A router's gantry beam is made of two halves, and this is the rear one. The front half is a 20 x 60 mm slotted profile, standing on edge, with slots for M5 nuts in its rear face at 0 and ±20 mm from mid-height. The two must act as one beam: 50 N horizontally at mid-span may bend the pair by 0.2 mm at most.

From the middle of the joint between the halves:

- End plates stand 1,013 mm apart. Each has three M5 screws into your half, 10 mm behind the joint, at 0 and ±20 mm in height.
- V wheels, 24 mm across, run 10 mm behind the joint, with axles 40 mm above and below.
- A 6 mm belt lies along the top, under the wheels.
- A carriage plate sweeps past 21.5 mm behind the joint.
- Two stop posts are screwed to the rear at mid-height, at 461 mm left and 481 mm right.

Wood dust is everywhere. We build 300 a year.

The halves only help each other if they can't slide along the joint. Loose, two such profiles have 35,000 mm⁴; tied together they have 2 x (17,650 + 437 x 10²) = about 123,000. Then 50 N bends them 0.13 mm over 1,013 mm.

This half is therefore also 20 x 60 V-slot in 6063-T6, sawn, with its three cores tapped M5, 15 mm deep, for the end plates. Its grooves take the wheels, the belt and the stop posts.

Eight M5 clearance holes tie it to the front half, four along each of the two outer rear slots, 260 mm apart. The middle slot stays free for the stop posts.

The carriage plate passes 1.5 mm behind the rear face, so no head may stand out. Each hole has an 11 mm counterbore down to the slot's floor, 6 mm deep. A washer and button head need 3.75 mm of that. The counterbore also gives the washer a flat seat, wider than the slot's own floor. On its outer side it just breaks into the beam's top or bottom groove, by a slit of about 4.6 x 0.7 mm. The slit lies 4.5 mm deep in the groove, out of the wheels' reach, but only 1 mm beside the belt: its burrs must come off before the belt is laid.

The model, in CadQuery:

```python
"""Rear beam, about its own middle, 10 behind the joint: z runs to the right along it, x up, and its rear face looks toward -y."""

import cadquery as cq

SIDES = (-1, 1)
CLEAR = {3: 3.4, 4: 4.5, 5: 5.5}
HEAD_ROOM = 11  # a counterbore for an M5 head or its washer
CELL = 20
SLOT = [(4.6, 0), (3.1, 1.5), (3.1, 1.8), (5.5, 1.8), (5.5, 3.5), (3, 6)]  # half width and depth, from mouth to floor
SLOT_DEPTH = SLOT[-1][1]
VOID = [(8.2, 2.7), (6, 2.7), (2.7, 6)]  # a quarter of the hollow between two cores
PROFILE_R, CORE_D, END_TAP = 1.5, 4.2, 15
FRAME = 1000
RAIL_X = (FRAME - CELL) / 2
B625 = (5, 8.5, 16, 5)
SHIM_T = 1
HUB = B625[3] + SHIM_T / 2  # half the width over the inner rings
Y_SPACER = 11
PLATE_X = RAIL_X + HUB + Y_SPACER
BEAM_L = 2 * PLATE_X
BEAM_TIES = [(s * CELL, 260 * (k - 1.5)) for k in range(4) for s in SIDES]  # screws that make the two profiles bend as one: up, and along


def both_halves(half):
    return [*half, *[(-x, y) for x, y in half[::-1]]]


def cores(cells):
    return [((k - (cells - 1) / 2) * CELL, 0) for k in range(cells)]


def bar_of(corners, length):
    """A prism along z, about its middle."""
    return cq.Workplane("XY", origin=(0, 0, -length / 2)).polyline(corners).close().extrude(length)


def profile(cells, length, tapped=()):
    """A length of V-slot along z, about its middle; `tapped` cores take M5 at both ends."""
    slot = bar_of(both_halves([(w, CELL / 2 - depth) for w, depth in SLOT]), length)
    void = bar_of(both_halves([(y, -x) for x, y in VOID] + [(y, x) for x, y in VOID[::-1]]), length)
    bar = (
        cq.Workplane("XY")
        .box(cells * CELL, CELL, length)
        .edges("|Z")
        .fillet(PROFILE_R)
        .faces(">Z")
        .workplane(origin=(0, 0, 0))
        .pushPoints(cores(cells))
        .hole(CORE_D)
    )
    for places, turn in ((cores(cells), 0), (cores(cells), 180), (cores(cells)[:1], 90), (cores(cells)[-1:], -90)):
        turned = slot.rotate((0, 0, 0), (0, 0, 1), turn)
        for x, y in places:
            bar = bar.cut(turned.translate((x, y, 0)))
    for x, y in cores(cells - 1):
        bar = bar.cut(void.translate((x, y, 0)))
    if tapped:
        for end in ("<Z", ">Z"):
            bar = bar.faces(end).workplane(origin=(0, 0, 0)).pushPoints(tapped).hole(5, END_TAP)
    return bar


def make_beam():
    return profile(3, BEAM_L, cores(3))


result = (
    make_beam()
    .copyWorkplane(cq.Workplane("XZ", origin=(0, -CELL / 2, 0)))
    .pushPoints(BEAM_TIES)
    .cboreHole(CLEAR[5], HEAD_ROOM, SLOT_DEPTH)
)
```
